A laser module has its optics in a pocket of the heat sink's front face, with cooling fins above. One piece must shut the pocket against smoke and carry the fan. Take x from the module's mounting centreline and z from the sink's underside.

- Sink face: x −21 to 19.5, z 0 to 58.
- Pocket: x −10.5 to −0.5, z 3.3 to 22.8.
- Fins: x −17 to 14.5, z 25.5 to 58, level with the face.
- Threads in the sink: M2.5 at (−15, 13) and (3, 13).
- Fan: 40 mm square, 15 g, centre (−1, 39), bore 37.4 mm, hub 21 mm, blowing at the fins. Four M3 screws on a 32 mm square reach 2.5 mm past it.
- Housing round all this: inside x −21 to 28, top at z 62.

The fan's air must reach the fins behind its hub too. Yearly need: 3,000.

The fan's bore reaches down to z 20.3, which is inside the pocket. A plain round opening would blow smoke onto the optics. The window is therefore the 37.4 mm circle cut off at the edges of the fin field, and 2.7 mm of solid metal remains between it and the pocket.

The lid is a flat plate of 5052-H32, 39.8 x 60 mm, laser cut and anodised black. It is 3 mm thick for two reasons: the fan's M3 screws find their thread in the lid and end inside it, and the fan stands 3 mm off the fins, so air can spread behind the hub.

Two 2.8 mm holes at z 13 take the M2.5 screws, one on each side of the pocket, where the seal matters. The upper part rests on the sink's face and carries only the 15 g fan. At least 2.3 mm of metal stays between each fan thread and the lid's edge.

CAD program (build123d, mm):

```python
"""Optics lid. It shuts the optics in and carries the fan; its window lets the air spread behind the fan's hub.

Drawn lying flat: the brief's z runs along y here, and z = 0 is the side that lies on the sink's face.
"""

import math
from collections import namedtuple
from build123d import *

Z = Vector(0, 0, 1)
PITCH = {1.6: 0.35, 2: 0.4, 2.5: 0.45, 3: 0.5, 4: 0.7, 5: 0.8, 8: 1.25}  # ISO metric coarse
Bore = namedtuple("Bore", "kind d at way depth lead")


def bores(kind, d, way, depth, *points, lead=0):
    return [Bore(kind, d, Vector(p), way, depth, lead) for p in points]


def square(pitch):
    return [(u * pitch / 2, v * pitch / 2) for u in (-1, 1) for v in (-1, 1)]


SINK_BASE = 25.5
SINK_H = 58
CHANNEL_X = (-17, 14.5)
LID_T, LID_X, LID_Z, LID_SCREWS = 3, (-20.8, 19), (1, 61), [(-15, 13), (3, 13)]
FAN_HOLES = 32
FAN_BORE = 37.4
LASER_FAN = (-1, 39)
LID_HOLES = (bores("cut", 2.8, Z, LID_T, *[(x, z, LID_T) for x, z in LID_SCREWS])
             + bores("tap", 3, Z, LID_T, *[(LASER_FAN[0] + u, LASER_FAN[1] + v, LID_T) for u, v in square(FAN_HOLES)]))
CUT = Mode.SUBTRACT


def patch(u, v, r=0, mode=Mode.ADD):
    """A rectangle between two values on each axis of the sketch."""
    with Locations((sum(u) / 2, sum(v) / 2)):
        sides = abs(u[1] - u[0]), abs(v[1] - v[0])
        RectangleRounded(*sides, r, mode=mode) if r else Rectangle(*sides, mode=mode)


def tap_drill(d):
    return round(d - PITCH[d] + 0.01, 1) if d > 2.5 else round(d - PITCH[d], 2)


def pilot_drill(d):
    """The drill that goes before a reamer."""
    return round(d - 0.2, 1)


def drill_depth(hole):
    """How far the full diameter of the drill goes in a blind hole."""
    return hole.depth + (2 * PITCH[hole.d] if hole.kind == "blind tap" else 0.6 if hole.kind == "blind ream" else 0)


def make_holes(holes):
    tools = []
    for h in holes:
        plane = Plane(h.at, z_dir=-h.way)
        tools.append(Solid.make_cylinder(h.d / 2, h.depth, plane))
        if h.lead:
            tools.append(Solid.make_cone(h.d / 2 + h.lead, h.d / 2 - h.lead, 2 * h.lead, plane))
        if h.kind.startswith("blind"):
            r = (tap_drill(h.d) if h.kind == "blind tap" else pilot_drill(h.d) if h.kind == "blind ream" else h.d) / 2
            tools += [Solid.make_cylinder(r, drill_depth(h), plane), Solid.make_cone(r, 0, r / math.tan(math.radians(59)), plane.offset(drill_depth(h)))]
    for tool in tools:
        add(tool, mode=CUT)


with BuildSketch() as window:
    with Locations(LASER_FAN):
        Circle(FAN_BORE / 2)
    patch(CHANNEL_X, (SINK_BASE, SINK_H), mode=Mode.INTERSECT)
with BuildPart() as part:
    with BuildSketch():
        patch(LID_X, LID_Z, 1.5)
        add(window.sketch, mode=CUT)
    extrude(amount=LID_T)
    make_holes(LID_HOLES)

result = part.part
```
